Two upright lengthwise walls, 490 mm apart inside, form the backbone of a 1,000 kg lifting robot's welded frame; 600 are needed a year. With y toward the rear from the wheel axle and z up from the floor, each stands on a 4.76 mm base plate at z = 33 and meets end plates at y = ±482. Lift shafts turn on stubs with 25 mm pilots and 56 mm outside flanges at y = −66.75 and 193.25, z = 85; each stub presses with up to about 10 kN. A guide block bolts on at y = ±21, z = 136 and 166. M12 switches look inward at y = −130, z = 55 and 115. Cables cross in a 40 mm grommet at y = 64, z = 66, and run along the top. Three power units hang outside at z = 158, y = 235, 325 and 405. An electronics tray is screwed inside at y = −450 and −350, z = 173. While the lift's carrier is fitted, 6 mm pins through the wall at y = −110 and 150, z = 153 hold its lugs upright. Covers close the space at z = 208.

One flat plate can be beam, bearing wall and mounting panel at once. I use 6.35 mm S355, laser-cut. At a stub, 10 kN on 25 × 6.35 mm is 63 MPa, well under the yield of 355.

The wall runs the full 964 mm between the end plates and rises to z = 182, which gives the beam its depth and leaves room for cables under the covers. Its upper corners slope down to z = 150 at the ends. Three tabs along the foot drop into slots in the base plate and place it for welding.

The stub seats are reamed only after welding, in line through both walls, because weld shrinkage would tilt the shafts. Four round-cornered windows between the fixings save some 1.6 kg. Six 8 mm holes along the top take cable ties, and two 6.2 mm holes take the pins that hold the lugs. Most screws' holes are tapped in the plate itself; the guide block's screws pass through clear holes.

The part in FreeCAD (millimetres):

```python
"""Web, laid flat: X is the robot's y, Y is its z from the floor, and the thickness runs along +Z."""

import math
import FreeCAD as App
import Part
from FreeCAD import Vector

SIDES = (1, -1)
RIB = 4.76
PLATE = 6.35
BAR = 9.53
CLEAR = {3: 3.4, 4: 4.5, 5: 5.5, 6: 6.6, 8: 9, 10: 11}  # clearance holes, ISO 273 medium
LEAD_IN = 0.5  # chamfer at bores and shaft ends
PANEL_WALL = 3
SLOT_Y = -490
FLOOR_Z, BASE_T = 33, RIB  # top and thickness of the base plate
WEB_TOP = 180
BULKHEAD_Y = -SLOT_Y - PANEL_WALL  # outer faces
WEB_Y = BULKHEAD_Y - RIB
BULKHEAD_TOP = 150
WEB_WINDOWS = [(-400, 96, 116, 84), (-236, 94, 118, 80), (60, 124, 48, 48), (378, 96, 160, 84)]  # y, z, length, height
WEB_GLAND = (64, 66)
GLAND_D = 40
TAB = (30, BASE_T - 0.5)
TABS = {"Web": ((-270, 20, 320), PLATE), "Cross member": ((-70, 70), RIB), "Middle member": ((-70, 70), RIB), "Front bulkhead": ((-70, 70), RIB), "Rear bulkhead": ((-70, 70), RIB),
        "Outrigger": ((300,), PLATE), "Seat rib": ((335,), PLATE), "Rocker stop": ((290,), PLATE), "Drive wall": ((340,), RIB), "Motor bracket": ((-260,), BAR),
        "Bracket rib": ((-170, 120), PLATE), "Nose lug": ((0,), RIB)}  # places along the foot, thickness
WINDOW_CORNER = 25
STROKE, ARM, LINK, LUG_Y, SHAFT_Z = 60, 70, 105, 130, 85
ARM_REACH = math.sqrt(ARM ** 2 - (STROKE / 2) ** 2)
SHAFT_YS = (ARM_REACH - LUG_Y, ARM_REACH + LUG_Y)
LUG_PIN_Z = SHAFT_Z - STROKE / 2 + LINK
SETTING_HOLE, SETTING_D = (20, -7), 6.2  # a 6 mm pin through web and lug holds each lug upright while the carrier goes on
STUB_PILOT_D = 25
STUB_PCD = 41
GUIDE_SCREW_Y = 21
GUIDE_SCREW_ZS = (136, 166)
SWITCH_HOLE = 12.5
TRAY_Y = -400
TRAY_SCREW = (50, 173)
BOXES = {"Fuse": (56, 40, 28), "Contactor": (48, 46, 58), "Power block": (76, 44, 40), "Converter": (100, 50, 28), "Brake resistor": (100, 36, 25),
         "Charge fuse": (56, 40, 28), "Charge relay": (48, 40, 42)}
ON_WEB, POWER_Z = {"Fuse": 405, "Contactor": 325, "Power block": 235}, 158  # on the right web's outside: four screws free the rear shell, and the deck stays on
EAR = 6  # from a body's end to its screw
TIE_YS, TIE_Z, TIE_D = (-305, -190, -60, 60, 170, 365), 171, 8  # holes in the webs for cable ties


def sin(a):
    return math.sin(math.radians(a))


def cos(a):
    return math.cos(math.radians(a))


def circle_of(d, count, start=0):
    return [(d / 2 * cos(start + 360 * k / count), d / 2 * sin(start + 360 * k / count)) for k in range(count)]


def both_sides(points):
    """A half outline, drawn upward at +X, with its mirror image."""
    return [*points, *((-x, y) for x, y in reversed(points))]


def holes(points, d, z, depth):
    """Cutters for holes from height z, upward by depth."""
    return [Part.makeCylinder(d / 2, depth, Vector(x, y, z)) for x, y in points]


def seats(points, d, z0, z1, lead=LEAD_IN):
    """Cutters for reamed or bored holes from z0 to z1, with a lead-in at both mouths."""
    cutters = []
    for x, y in points:
        lower = Part.makeCone(d / 2 + lead, d / 2, lead, Vector(x, y, z0))
        bore = Part.makeCylinder(d / 2, z1 - z0 - 2 * lead, Vector(x, y, z0 + lead))
        upper = Part.makeCone(d / 2, d / 2 + lead, lead, Vector(x, y, z1 - lead))
        cutters.append(lower.fuse([bore, upper]))
    return cutters


def windows(rows):
    """Cutters for round-cornered openings, each as centre and size."""
    cutters = []
    for x, y, w, h in rows:
        box = Part.makeBox(w, h, PLATE, Vector(x - w / 2, y - h / 2, 0))
        corners = [e for e in box.Edges if e.BoundBox.ZLength > PLATE / 2]
        cutters.append(box.makeFillet(min(WINDOW_CORNER, 0.4 * h, 0.4 * w), corners))
    return cutters


EARS = {name: [(s * (size[0] / 2 + EAR), 0) for s in SIDES] for name, size in BOXES.items()}


def tabs(name):
    """The tabs under an upright's foot."""
    places, thickness = TABS[name]
    return [Part.makeBox(TAB[0], TAB[1], thickness, Vector(x - TAB[0] / 2, FLOOR_Z - TAB[1], 0)) for x in places]


WEB_STUBS = [(y, SHAFT_Z) for y in SHAFT_YS]
WEB_M5 = [*((y + u, z + v) for y, z in WEB_STUBS for u, v in circle_of(STUB_PCD, 4, 45)), *((TRAY_Y + s * TRAY_SCREW[0], TRAY_SCREW[1]) for s in SIDES)]
WEB_M4 = [(y + u, POWER_Z) for name, y in ON_WEB.items() for u, _ in EARS[name]]
WEB_GUIDE_HOLES = [(s * GUIDE_SCREW_Y, z) for s in SIDES for z in GUIDE_SCREW_ZS]
WEB_SWITCHES = [(-LUG_Y, SHAFT_Z + s * STROKE / 2) for s in SIDES]  # they face the front links' lower pins


def web_blank():
    outline = [Vector(x, y, 0) for x, y in both_sides([(WEB_Y, FLOOR_Z), (WEB_Y, BULKHEAD_TOP), (WEB_Y - 15, WEB_TOP + 2)])]
    plate = Part.Face(Part.makePolygon(outline + outline[:1])).extrude(Vector(0, 0, PLATE))
    plate = plate.fuse(tabs("Web")).removeSplitter()
    cutters = windows(WEB_WINDOWS)
    for points, d in (
        ([(y, TIE_Z) for y in TIE_YS], TIE_D),
        ([(s * LUG_Y + SETTING_HOLE[0], LUG_PIN_Z + SETTING_HOLE[1]) for s in SIDES], SETTING_D),
        (WEB_GUIDE_HOLES, CLEAR[6]),
        (WEB_SWITCHES, SWITCH_HOLE),
        ([WEB_GLAND], GLAND_D),
    ):
        cutters += holes(points, d, 0, PLATE)
    return plate.cut(cutters)


cutters = seats(WEB_STUBS, STUB_PILOT_D, 0, PLATE)
for points, d in ((WEB_M5, 5), (WEB_M4, 4)):
    cutters += holes(points, d, 0, PLATE)

result = web_blank().cut(cutters).removeSplitter()
Part.show(result)
```
